A servo hangs upside down over a robot's deck and swings a crank beneath it to turn a camera. Design its support. One is made a year.

Heights are from the deck's floor; X runs from the output axis towards the support's foot.

- Servo: lugs bear downward at 16.3 mm, with holes for M2 x 6 screws at X = -8.6 and 19.2; lugs 2.5 mm thick. Case 22.8 x 12.2 mm, its middle at X = 5.3, reaching down to 12 mm. Gear tower 11.6 mm across, with a 5.6 mm cover at X = 6.64, both down to 8 mm; touch neither.
- A ring 3.5 mm long fills the space above the crank, whose top is at 7 mm, with 0.5 mm play.
- The crank's tip, at 20 mm radius, swings 45 degrees each side of square to X.
- Foot: a slot 4.2 mm wide and 0.7 deep at X = 21, straight for 16 mm. Two M2 screws from below, 4 mm each side, reach 4.2 mm into the foot.

Torque is about 190 N mm at most: the servo stalls at 150 on 4.8 V, and its rail gives 6 V.

Ring and crank put the plate's underside at 11 mm, 5.3 mm below the lugs. An upright wall at X = 21 joins it to the deck, and the crank's tip, which reaches no further than about X = 15, passes clear of it. The L-shape is milled from 40 x 40 x 6 aluminium angle, which suits a single piece.

- The wall is 4 mm thick, because the foot's M2 threads run up inside it and need 1 mm of metal on each side.
- Those threads are 5 mm deep for 4.2 mm of screw, in holes drilled 6.5 deep.
- The wall's end goes 0.7 mm into the slot with 0.1 mm play a side. The slot keeps the servo square, so the screws only hold it down.
- The plate is 16 mm wide. It has a nest with 0.25 mm play round the case, two pads with blind threads for the lugs, and a keyhole that clears tower and cover by 0.3 mm.

The model, in FreeCAD:

```python
"""Pan bracket, drawn upside down: the origin lies on the output axis, 14 mm above the deck's floor, with Z down and the foot toward -X."""

import FreeCAD as App
import Part
from FreeCAD import Vector

BRACKET_L = 23  # from the axis to the outer face of the bracket's flange
BRACKET_W = 16  # leaves a rail of 1.65 on each side of the stock servo
WALL = 3
LEAD_IN = 0.3
BRACKET_END, BRACKET_CORNER = 11, 3
PATTERN = 8
M2 = 2
M2_PITCH = 0.4
PAD_H, PAD_GAP = 2.3, 19  # two pads carry the stock servo's lugs over their whole width, and keep its top behind the bracket's face
SERVO_L = 22.8
SERVO_W = 12.2
SERVO_END = 6.1  # from the axis to the nearer end of the case
SERVO_MID = SERVO_END - SERVO_L / 2
SERVO_UP = 6.8
LUG_T = 2.5
LUG_PITCH = 27.8
LUG_HOLES = [(SERVO_MID + side * LUG_PITCH / 2, 0) for side in (-1, 1)]
TOWER_D = 11.6
GEAR_COVER_D = 5.6
GEAR_COVER_X = -6.64
LUG_Z = -PAD_H - LUG_T  # the servo's places along Z
CASE_TOP = LUG_Z + SERVO_UP
NEST_PLAY, NEST_CORNER, NEST_DEPTH = 0.25, 1.1, CASE_TOP + 0.2  # pocket for the servo's top
NEST_L, NEST_W = SERVO_L + 2 * NEST_PLAY, SERVO_W + 2 * NEST_PLAY
TOWER_PLAY = 0.3  # a side: tower and gear cover pass through the bracket without touching it
KEYHOLE_D, KEYHOLE_SLOT = TOWER_D + 2 * TOWER_PLAY, GEAR_COVER_D + 2 * TOWER_PLAY
LUG_THREAD = 4.1
LUG_DRILLED = 4.8
PAN_WALL, PAN_HEIGHT = 4, 14
PAN_SCREW_X = PAN_WALL / 2 - BRACKET_L  # the middle of the pan bracket's wall, from the servo's axis
PAN_THREAD, PAN_DRILLED = 5, 6.5
PAN_SEAT = 0.7


def servo_plate(wall, height):
    """An angle whose long leg takes a servo from behind: a nest for its top, a keyhole for its gear tower, and two pads with threads for its lugs."""
    corner = Vector(-BRACKET_L, -BRACKET_W / 2, -PAD_H)
    plate = Part.makeBox(BRACKET_L + BRACKET_END, BRACKET_W, PAD_H + WALL, corner)
    plate = plate.fuse(Part.makeBox(wall, BRACKET_W, PAD_H + height, corner)).removeSplitter()
    end_edges = [e for e in plate.Edges if e.CenterOfMass.x > BRACKET_END - 0.01 and e.BoundBox.YLength < 0.01]
    plate = plate.makeFillet(BRACKET_CORNER, end_edges)

    nest = Part.makeBox(NEST_L, NEST_W, PAD_H + NEST_DEPTH, Vector(SERVO_MID - NEST_L / 2, -NEST_W / 2, -PAD_H))
    nest = nest.makeFillet(NEST_CORNER, [e for e in nest.Edges if e.BoundBox.ZLength > 0.01])
    plate = plate.cut(nest)
    rim = [
        e
        for e in plate.Edges
        if abs(e.CenterOfMass.z + PAD_H) < 0.01
        and abs(e.CenterOfMass.x - SERVO_MID) < NEST_L / 2 + 0.01
        and abs(e.CenterOfMass.y) < NEST_W / 2 + 0.01
    ]
    plate = plate.makeChamfer(LEAD_IN, rim)
    plate = plate.cut(Part.makeBox(PAD_GAP, BRACKET_W, PAD_H, Vector(SERVO_MID - PAD_GAP / 2, -BRACKET_W / 2, -PAD_H)))

    r = KEYHOLE_SLOT / 2
    slot = Part.Wire([
        Part.LineSegment(Vector(0, -r, 0), Vector(0, r, 0)).toShape(),
        Part.LineSegment(Vector(0, r, 0), Vector(GEAR_COVER_X, r, 0)).toShape(),
        Part.Arc(Vector(GEAR_COVER_X, r, 0), Vector(GEAR_COVER_X - r, 0, 0), Vector(GEAR_COVER_X, -r, 0)).toShape(),
        Part.LineSegment(Vector(GEAR_COVER_X, -r, 0), Vector(0, -r, 0)).toShape(),
    ])
    keyhole = Part.makeCylinder(KEYHOLE_D / 2, WALL).fuse(Part.Face(slot).extrude(Vector(0, 0, WALL)))
    plate = plate.cut(keyhole.removeSplitter())

    for x, y in LUG_HOLES:
        plate = plate.cut(Part.makeCylinder(M2 / 2, LUG_THREAD, Vector(x, y, -PAD_H)))
        plate = plate.cut(Part.makeCylinder((M2 - M2_PITCH) / 2, LUG_DRILLED, Vector(x, y, -PAD_H)))
    return plate.removeSplitter()


bracket = servo_plate(PAN_WALL, PAN_HEIGHT + PAN_SEAT)
for side in (-1, 1):
    top = Vector(PAN_SCREW_X, side * PATTERN / 2, PAN_HEIGHT + PAN_SEAT)
    bracket = bracket.cut(Part.makeCylinder(M2 / 2, PAN_THREAD, top, Vector(0, 0, -1)))
    bracket = bracket.cut(Part.makeCylinder((M2 - M2_PITCH) / 2, PAN_DRILLED, top, Vector(0, 0, -1)))

result = bracket.removeSplitter()
Part.show(result)
```
